The free end of a painted aluminium beam shows a bracket, screw heads and a belt tensioner, which need a cover that comes off for service. The beam is 55 mm wide and 79 mm high with 2 mm corners. A slot along its front is open at this end, from 29 to 67 mm above its lower edge. From the lower front corner of its end face, the bracket covers all but a 1.6 mm margin and stands 4 mm proud. It has M3 threads 9.5 and 45.5 mm across, both 39.5 mm up. Screw heads reach 6.2 mm out from the beam's end, and the tensioner 5.7 mm. The cover carries no load beyond a passing knock and diesel on a wiping cloth. It may stand out 15 mm; 200 are needed a year.

At 200 a year a mould for a plain cover does not pay, so it is printed in PA12 powder and painted. It is a shallow box with the beam's own outline, 8.7 mm deep overall, with its outer edge rounded to 1 mm.

The 1.2 mm skirt fits in the margin round the bracket with 0.4 mm to spare. It stops 0.3 mm short of the beam, so the cap never bears on the paint. Two 10 mm posts inside rest on the bracket instead and take the screws' force. The end wall is 2.4 mm thick, and its inside lies 6.6 mm from the beam, 0.4 mm clear of the tallest screw heads.

The M3 heads sink into recesses 6.4 mm wide and 1.9 mm deep. The front skirt has a notch 8 mm high and 5.7 mm deep, its top level with that of the beam's slot.

CAD program (build123d, mm):

```python
"""End cap. x runs from the beam's front to its back, y up, and z outward from the beam's end face, whose lower front corner is at (20, 4, 0)."""

from build123d import *

CLEAR = {2.5: 2.9, 3: 3.4, 4: 4.5, 5: 5.5}
CAP_L = 9
CAP_SEAM = 0.3
CAP_NOTCH = (6, 8)
CAP_WALL, CAP_END, CAP_SINK, CAP_SCREWS = 1.2, 2.4, (6.4, 1.9), [(29.5, 43.5), (65.5, 43.5)]
BEAM_Y = (20, 75)
BEAM_Z = (4, 83)
BEAM_R = 2
SLOT_Z = (33, 71)
TIP_T = 4
CUT = Mode.SUBTRACT
LOW = (Align.CENTER, Align.CENTER, Align.MIN)
HIGH = (Align.CENTER, Align.CENTER, Align.MAX)


def level(z):
    return Plane.XY.offset(z)


def block(xs, ys, zs, mode=Mode.ADD):
    with Locations((sum(xs) / 2, sum(ys) / 2, sum(zs) / 2)):
        return Box(*(abs(b - a) for a, b in (xs, ys, zs)), mode=mode)


def pins(plane, points, d, length, mode=Mode.ADD):
    """Cylinders that stand on the plane; a negative length goes into it."""
    with Locations(plane), Locations(*points):
        Cylinder(d / 2, abs(length), align=LOW if length > 0 else HIGH, mode=mode)


def holes(plane, points, d, length):
    pins(plane, points, d, length, CUT)


def beam_outline(inset=0, radius=BEAM_R):
    with BuildSketch(mode=Mode.PRIVATE) as s:
        with Locations((sum(BEAM_Y) / 2, sum(BEAM_Z) / 2)):
            RectangleRounded(BEAM_Y[1] - BEAM_Y[0] - 2 * inset, BEAM_Z[1] - BEAM_Z[0] - 2 * inset, radius)
    return s.sketch


with BuildPart() as p:
    extrude(level(CAP_SEAM) * beam_outline(), CAP_L - CAP_SEAM)
    fillet(p.edges().group_by(Axis.Z)[-1], 1)
    extrude(beam_outline(CAP_WALL, 1), CAP_L - CAP_END, mode=CUT)
    block((BEAM_Y[0], BEAM_Y[0] + 5), (SLOT_Z[1] - CAP_NOTCH[1], SLOT_Z[1]), (0, CAP_NOTCH[0]), CUT)
    pins(level(TIP_T), CAP_SCREWS, 10, CAP_L - CAP_END - TIP_T)
    holes(level(0), CAP_SCREWS, CLEAR[3], CAP_L)
    holes(level(CAP_L), CAP_SCREWS, CAP_SINK[0], -CAP_SINK[1])

result = p.part
```
